- Cradles one end of a round tube on a welding fixture while a screw presses the tube down.
- Tubes from 26.9 to 42.4 mm across must centre themselves under the screw.
- Datum: the top edge of a horizontal rail's side face. The rail is 25 mm high, and the rest hangs on that face.
- The tube runs square to the rail. The screw is vertical, 15 mm out from the face, and its tip can be set from 10 to 41 mm below the datum.
- The screw's holder is a plate 30 mm wide, with its underside at the datum height. Leave it free.
- Force: about 1 kN, with the screw tightened lightly by hand key.
- Hot spatter falls on it.
- Four in each cell, 1,200 a year.

Two sloping faces centre any tube, so I bend a strip of 5 mm mild steel into a V. It is 30 mm wide, laser-cut, with one bend of 6 mm inside radius. The legs stand at 60°, which makes the V narrow and deep.

The depth follows from the screw. The outer faces would meet 89.5 mm below the datum, and a tube of radius r has its top 10 + 3r above that point. The smallest tube's top is then 39 mm below the datum and the largest one's 16 mm, both within the screw's travel. The legs end 95 mm apart inside, well clear of the 30 mm plate.

The back edges of both legs lie against the rail and are welded there. Each leg takes 1 kN from the tube. Held at bend and weld, it sees about 10 N m, or 10,000 / 125 = 80 MPa.

The model, in FreeCAD:

```python
"""Tube rest. The origin is where the outer faces would meet, at mid-width and 89.5 mm below the datum; z is up, and the rail's face lies at y = 15."""

import math
import FreeCAD as App
import Part
from FreeCAD import Vector


def polar(radius, angle, at):
    return at + Vector(radius * math.cos(math.radians(angle)), 0, radius * math.sin(math.radians(angle)))


REST_WIDTH = 30
REST_LENGTH = 104
REST_THICK = 5
REST_RADIUS = 6  # inside the bend

# The outer faces rise at 60 degrees to either side of the corner
corner = Vector(0, -REST_WIDTH / 2, 0)
left = polar(REST_LENGTH, 120, corner)
right = polar(REST_LENGTH, 60, corner)
left_inner = polar(REST_THICK, 30, left)
right_inner = polar(REST_THICK, 150, right)

# Both radii of the bend share one centre
outer_radius = REST_RADIUS + REST_THICK
centre = polar(outer_radius / math.sin(math.radians(30)), 90, corner)
outer = [polar(outer_radius, angle, centre) for angle in (210, 270, 330)]
inner = [polar(REST_RADIUS, angle, centre) for angle in (330, 270, 210)]

profile = Part.Wire([
    Part.LineSegment(left, outer[0]).toShape(),
    Part.Arc(*outer).toShape(),
    Part.LineSegment(outer[2], right).toShape(),
    Part.LineSegment(right, right_inner).toShape(),
    Part.LineSegment(right_inner, inner[0]).toShape(),
    Part.Arc(*inner).toShape(),
    Part.LineSegment(inner[2], left_inner).toShape(),
    Part.LineSegment(left_inner, left).toShape(),
])
rest = Part.Face(profile).extrude(Vector(0, REST_WIDTH, 0))

result = rest
Part.show(result)
```
